One wheel design serves all four corners of a tracked pool robot. Heights are in mm from its inboard face, outward along the axle.

- Bearing bush: 22 outside, pressed in from inboard; flange below 12, retaining washer 25 across at 32.2.
- Drive, rear wheels: pinion of 26 teeth, module 1.5, 20°, axis 31.5 from the axle, at 0 to 7. A brush gear of 18 teeth runs in one front wheel at 37.5.
- Track: inner face at radius 60.5, from −1.5 to 40.5. Its teeth, every 18°, are 3.5 high, 13 wide at the root, at −0.5 to 8.
- Hub cap: 72 across, seated at 36. Six tongues reach 5.5 below, with beads 66.9 across that must catch, and a blade must be able to prise it off.
- 5.3 N m and 135 N of track pull at most.
- Runs wet, with grit.
- 120,000 a year, four per robot.

Gear, track drive and hub all sit on one axis, so I mould them as one piece in polypropylene, and no joint has to carry the 5.3 N m.

The inboard 8.5 mm does the driving. Inside is a ring gear of 68 teeth, which suits both pinions' centres: 1.5 × (68 − 26)/2 = 31.5 and 1.5 × (68 − 18)/2 = 37.5. Outside are 20 ribs, 3.6 mm wide, with pockets for the track's teeth. The ring between them keeps about 2.7 mm behind the gear teeth. How polypropylene teeth wear in grit has to be tested.

Further out, a thin rim carries the belt. A cone and 20 ribs of 2.2 mm hold the rim, and six spokes join the cone to the hub. These thin walls cool evenly, where a solid wheel would sink.

The cap's beads catch behind a mouth 66 mm across, between the spokes, and a notch at its edge lets the blade in.

CAD program (CadQuery, mm):

```python
"""Wheel."""

import math
import cadquery as cq

DRAFT = 0.6
WHEEL_R = 60.5
WHEEL_WIDTH = 34.5
WHEEL_RIBS, WHEEL_SPOKES, RIB_LEAD = 20, 6, 2
WEB_Z, HUB_D, HUB_Z, SPOKE_Z, SPOKE_T = 8.5, 27.5, (12, 31.7), 15, 2.6  # heights above the wheel's inner face
CAP_D = 72
CAP_SEAT = 36
CAP_MOUTH_R = 33
BUSH_D = 22
TOOTH_HEIGHT = 3.5
MODULE = 1.5
BACKLASH = 0.4
RING_TEETH = 68


def lean(height, draft=DRAFT):
    return abs(height) * math.tan(math.radians(draft))


def polar(radius, angle):
    return (radius * math.cos(math.radians(angle)), radius * math.sin(math.radians(angle)))


def cone(d, start, end, draft=DRAFT):
    """A boss or hole along Z, d across at start and narrowing toward end."""
    return cq.Solid.makeCone(d / 2, d / 2 - lean(end - start, draft), abs(end - start),
                             cq.Vector(0, 0, start), cq.Vector(0, 0, math.copysign(1, end - start)))


def block(u0, u1, v0, v1, start, end, draft=DRAFT):
    """A rectangle at start, narrowing toward end."""
    less = lean(end - start, draft)
    return (
        cq.Workplane("XY", origin=((u0 + u1) / 2, (v0 + v1) / 2, start))
        .rect(u1 - u0, v1 - v0)
        .workplane(offset=end - start)
        .rect(u1 - u0 - 2 * less, v1 - v0 - 2 * less)
        .loft(ruled=True)
    )


def turned(points):
    """A profile of (radius, height) turned about Z."""
    return cq.Workplane("XZ").polyline(points).close().revolve(360, (0, 0, 0), (0, 1, 0))


def rib(points, thick, root, draft=DRAFT):
    """A plate of (x, z) corners on the XZ plane, thickest at the height root."""
    sides = [
        cq.Wire.makePolygon([cq.Vector(x, s * (thick / 2 - lean(z - root, draft)), z) for x, z in points], close=True)
        for s in (1, -1)
    ]
    return cq.Solid.makeLoft(sides, True)


def around(shape, count):
    """Copies of a shape spaced evenly about Z."""
    return cq.Workplane("XY").polarArray(0, 0, 360, count).eachpoint(lambda loc: shape.moved(loc))


def gear_outline(teeth, z, play, addendum, dedendum):
    """Involute teeth at height z, the first on +X; play is added to each tooth's thickness."""
    pitch = MODULE * teeth / 2
    base, tip, root = pitch * math.cos(math.radians(20)), pitch + addendum * MODULE, pitch - dedendum * MODULE

    def half_angle(r):
        roll = math.acos(min(base / r, 1))
        return math.degrees((math.pi * MODULE / 2 + play) / (2 * pitch) + math.tan(math.radians(20)) - math.radians(20) - math.tan(roll) + roll)

    radii = [root, (root + tip) / 2, tip]
    path = cq.Workplane("XY", origin=(0, 0, z))
    for k in range(teeth):
        at = k * 360 / teeth
        rising, falling = ([polar(r, at + s * half_angle(r)) for r in radii] for s in (-1, 1))
        path = path.lineTo(*rising[0]) if k else path.moveTo(*rising[0])
        path = path.threePointArc(rising[1], rising[2]).lineTo(*falling[2]).threePointArc(falling[1], falling[0])
    return path.close().val()


def drafted_teeth(teeth, depth, play, addendum, dedendum):
    """Teeth from z = 0 that thin by 0.1 a side toward depth."""
    return cq.Solid.makeLoft([gear_outline(teeth, z, play - less, addendum - less / 2, dedendum + less / 2)
                              for z, less in ((0, 0), (depth, 0.2))], True)


def make_wheel():
    """A ribbed rim round a cone; inboard it has the ribs that drive the track and the ring gear."""
    cup, web, seat = MODULE * (RING_TEETH / 2 - 1) - 0.2, WEB_Z + 2.5, CAP_SEAT - 2.2
    ring = WHEEL_R - TOOTH_HEIGHT - 1.2
    profile = [(cup, 0), (ring - 0.1, 0), (ring, WEB_Z), (WHEEL_R, WEB_Z), (WHEEL_R - 0.3, WHEEL_WIDTH), (WHEEL_R - 2.3, WHEEL_WIDTH),
               (WHEEL_R - 2.7, web), (cup + 2.8, web),
               (cup + 2.5, 29.5), (CAP_D / 2 + 1.2, CAP_SEAT + 2), (CAP_D / 2 + 0.4, CAP_SEAT + 2), (CAP_D / 2 + 0.3, CAP_SEAT),
               (CAP_MOUTH_R + 0.5, CAP_SEAT), (CAP_MOUTH_R, CAP_SEAT - 0.8),
               (CAP_MOUTH_R, seat), (CAP_D / 2 + 2.5, seat), (cup - 0.5, 27.8), (cup, WEB_Z)]
    rim_rib = rib([(40.5, CAP_SEAT - 1), (41.5, CAP_SEAT + 0.4), (WHEEL_R - 1.5, WHEEL_WIDTH - 0.5), (WHEEL_R - 1.5, web - 1), (cup + 1.5, web - 1),
                   (cup + 1.2, 28.6)], 2.2, web - 1)
    track_rib = rib([(ring - 1, 0), (WHEEL_R - RIB_LEAD, 0), (WHEEL_R - 0.15, RIB_LEAD), (WHEEL_R - 0.05, WEB_Z), (ring - 1, WEB_Z)], 3.6, WEB_Z)
    spoke = rib([(BUSH_D / 2 + 1, SPOKE_Z), (cup + 1, SPOKE_Z), (cup + 1, 28.6), (CAP_D / 2 + 1, CAP_SEAT - 1), (CAP_MOUTH_R - 3, CAP_SEAT - 1),
                 (HUB_D / 2, HUB_Z[1] - 0.5), (BUSH_D / 2 + 1, HUB_Z[1] - 0.5)], SPOKE_T, CAP_SEAT - 1)
    blade_slot = block(CAP_D / 2 - 1.5, CAP_D / 2 + 6, -2.5, 2.5, CAP_SEAT - 0.8, CAP_SEAT + 3, -2)
    return (
        turned(profile)
        .union(around(rim_rib, WHEEL_RIBS))
        .union(around(track_rib, WHEEL_RIBS))
        .union(around(spoke, WHEEL_SPOKES))
        .union(cq.Workplane(obj=cone(HUB_D, HUB_Z[1], HUB_Z[0])))
        .cut(cq.Workplane(obj=cone(BUSH_D, *HUB_Z)))
        .cut(cq.Workplane(obj=cone(BUSH_D + 1, HUB_Z[0], HUB_Z[0] + 0.6, draft=45)))
        .cut(blade_slot.rotate((0, 0, 0), (0, 0, 1), 1.5 * 360 / WHEEL_RIBS))  # lets a blade under the cap
        .cut(cq.Workplane(obj=drafted_teeth(RING_TEETH, WEB_Z, BACKLASH / 2 + 0.2, 1.35, 0.9)))
    )


result = make_wheel()
```
